The rotating parts of a compressor leave a small couple, which this piece cancels at the clutch end of the shaft.

- Moment needed: 290 g mm about the shaft's axis, on the crank pin's side.
- It lies on the flat front of the clutch hub, 64 mm in diameter, and should not reach past its edge.
- Two of the hub's 4 mm rivets can hold it. They sit 21.5 mm from the axis, 60° to either side of the crank pin's direction.
- A 6 mm spanner hole, 20 mm from the axis in the pin's direction, must stay usable.
- The shaft's nut, with a 17.9 mm flange, is tightened by a socket in the middle.
- Up to 8,000 rpm; splash and salt. 300,000 a year.

A flat piece of sheet under rivets that are there anyway needs no fastener of its own. It is a sector of a ring, 12 to 32 mm in radius and 160° wide. The outer edge matches the hub, and the inner one leaves 3 mm round the nut's flange for the socket. Metal beyond 160° would add little, as it lies almost beside the axis.

The thickness follows from the moment. The sector gives 2 × sin 80° × (32³ - 12³) / 3 = 20,400 mm³ per millimetre; at 1.9 mm of steel that is 304 g mm, and the three holes take off 14. At 8,000 rpm it pulls with 0.00029 × 838² = 204 N, which two rivets carry easily.

The spanner hole is 6.5 mm, a little larger than the hub's. The piece is blanked from DC01 sheet in one stroke, tumbled and zinc plated.

The model, in CadQuery:

```python
"""Trim weight."""

from math import cos, radians, sin
import cadquery as cq

TRIM_R, TRIM_ARC, TRIM_T = (12, 32), 160, 1.9  # a second weight on the hub, on the crank pin's side, cancels the couple of scroll and counterweight
RIVET_ANGLE = 60
RIVET_HOLE = 4.1
RIVET_R = 21.5
PEG_R, PEG_D = 20, 6  # holes for the spanner that holds the hub while its nut is turned


def polar(r, angle):
    return r * cos(radians(angle)), r * sin(radians(angle))


result = (
    cq.Workplane("XY")
    .moveTo(*polar(TRIM_R[0], -TRIM_ARC / 2))
    .lineTo(*polar(TRIM_R[1], -TRIM_ARC / 2))
    .threePointArc((TRIM_R[1], 0), polar(TRIM_R[1], TRIM_ARC / 2))
    .lineTo(*polar(TRIM_R[0], TRIM_ARC / 2))
    .threePointArc((TRIM_R[0], 0), polar(TRIM_R[0], -TRIM_ARC / 2))
    .close()
    .extrude(TRIM_T)
    .edges("|Z")
    .fillet(2)
    .faces(">Z")
    .workplane(origin=(0, 0, 0))
    .pushPoints([(PEG_R, 0)])
    .hole(PEG_D + 0.5)
    .pushPoints([polar(RIVET_R, side * RIVET_ANGLE) for side in (-1, 1)])
    .hole(RIVET_HOLE)
)
```
